- Closes the open centre of a cast aluminium road wheel on an indoor patrol robot, and is the visible middle of the wheel.
- Datum: the wheel's outer spoke face, on its axis.
- The wheel has a 40 mm centre bore, open for 18 mm inward of the datum; the hub's pilot begins there.
- Flat land for seating round the bore: 62 mm across.
- Wheel bolts stand outside it, with heads 20 mm across on a 100 mm circle; a socket must reach them.
- The wheel arch's face lies 19 mm outward of the datum. Nothing may pass it.
- The cap turns with the wheel at up to 75 rpm, carries no load, and must stay on over floor strips.
- Mopped floors, shoes and luggage.
- 240 a year.

A round part with one fit, at 240 a year, suits turning from bar: no tool to pay for, and the fit comes straight off the lathe. I take 6061-T6 and have it chrome plated for the look, with the plug masked: nickel and chrome, some 0.02 to 0.04 mm thick, would add 0.04 to 0.08 mm to its diameter and could double the squeeze.

The plug is 40.08 mm in a 40 mm bore, so it holds by a press fit without screws. Even if the plug took all of the squeeze, 0.08 / 40 × 69,000 MPa = 138 MPa stays under the alloy's yield of about 275. The plug is 10 mm long, which leaves 8 mm to the hub's pilot, and its end tapers so that it starts straight.

A 56 mm flange seats on the 62 mm land and stops the cap at its depth. It also stays clear of the bolt heads, which begin 40 mm from the axis. The cap stands 16 mm proud, 3 mm inside the arch's face. It is bored out to 34 mm, leaving a 4 mm front. Two grooves, 1 mm deep, ring the outside.

The part in OpenSCAD (millimetres):

```openscad
// Hub cap.

$fn = 96;

WHEEL_PILOT_D = 40;
CAP_D = 56;
CAP_H = 16;
CAP_GROOVES = [6.5, 10.5];
CAP_GROOVE = 1.5;
CAP_GROOVE_D = 50;

module hub_cap_profile() {
    r = CAP_D / 2;
    plug = WHEEL_PILOT_D / 2 + 0.04;
    outside = [
        [r - 4, CAP_H], [r - 2, CAP_H - 2], [r - 2, 4], [r, 4], [r, 0],
        [plug, 0], [plug, -9], [plug - 0.6, -10]
    ];
    inside = [[17, -10], [17, CAP_H - 4]];
    polygon(concat([[0, CAP_H]], outside, inside, [[0, CAP_H - 4]]));
}

module cap() {
    rotate_extrude()
        difference() {
            hub_cap_profile();
            for (z = CAP_GROOVES)
                translate([CAP_GROOVE_D / 2, z])
                    square([(CAP_D - CAP_GROOVE_D) / 2, CAP_GROOVE]);
        }
}

cap();
```
